- Batteries and camera hang from two round rails under a drone. This piece stops their clamps from sliding along a rail.
- The rail is a 12 mm tube, which is pushed in lengthwise through this piece.
- At one end is the clamp's flat face, at the other a rubber grommet's flange, 19.5 mm across with a rounded rim. They are 27 mm apart.
- Load: 32 N along the rail in a 2 g jolt.
- It must not scratch the rail.
- 100 a year, outdoors.

This is a short sleeve in compression. Its length is the 27 mm between clamp and grommet, so it takes up the gap without squeezing the rubber.

The bore is 12.4 mm. The 0.4 mm of play lets the rail slide through a printed hole that isn't sized afterwards. The outside is 15 mm, which leaves a 1.3 mm wall and lands on the flat of the grommet's flange, inside its rounded rim. The ring has 56 mm², so 32 N gives 0.6 MPa.

PA12 is softer than the rail and won't score it. Printed from powder, standing up, the sleeve comes out round and to length with no mould, and a hundred fit into a build with other pieces.

The model, in build123d:

```python
"""Rail spacer."""

from build123d import *

BASE = (Align.CENTER, Align.CENTER, Align.MIN)
PITCH = {1.6: 0.35, 2: 0.4, 2.5: 0.45, 3: 0.5, 4: 0.7, 5: 0.8, 6: 1, 8: 1.25}
RAIL_D = 12
HANGER_Y = 79
HANGER_T = 6
GROMMET_FLANGE_T = 2
CROSS_SPAN = 80
RAIL_CLAMP_T = 14
RAIL_SPACER_D, RAIL_SPACER_L = 15, HANGER_Y - HANGER_T / 2 - GROMMET_FLANGE_T - (CROSS_SPAN + RAIL_CLAMP_T) / 2
PRINTED_PLAY = 0.4


def drill(bores):
    for b in bores:
        with Locations(Plane(origin=b.at, z_dir=b.along)):
            Cylinder(b.d / 2, b.depth, align=BASE, mode=Mode.SUBTRACT)
            if b.kind == "blind":
                Cylinder((b.d - PITCH[b.d]) / 2, b.depth + 3 * PITCH[b.d], align=BASE, mode=Mode.SUBTRACT)


d = RAIL_SPACER_D
wall = (RAIL_SPACER_D - RAIL_D - PRINTED_PLAY) / 2
length = RAIL_SPACER_L
bores = ()

with BuildPart() as tube:
    with BuildSketch():
        Circle(d / 2)
        Circle(d / 2 - wall, mode=Mode.SUBTRACT)
    extrude(amount=length)
    drill(bores)

result = tube.part
```
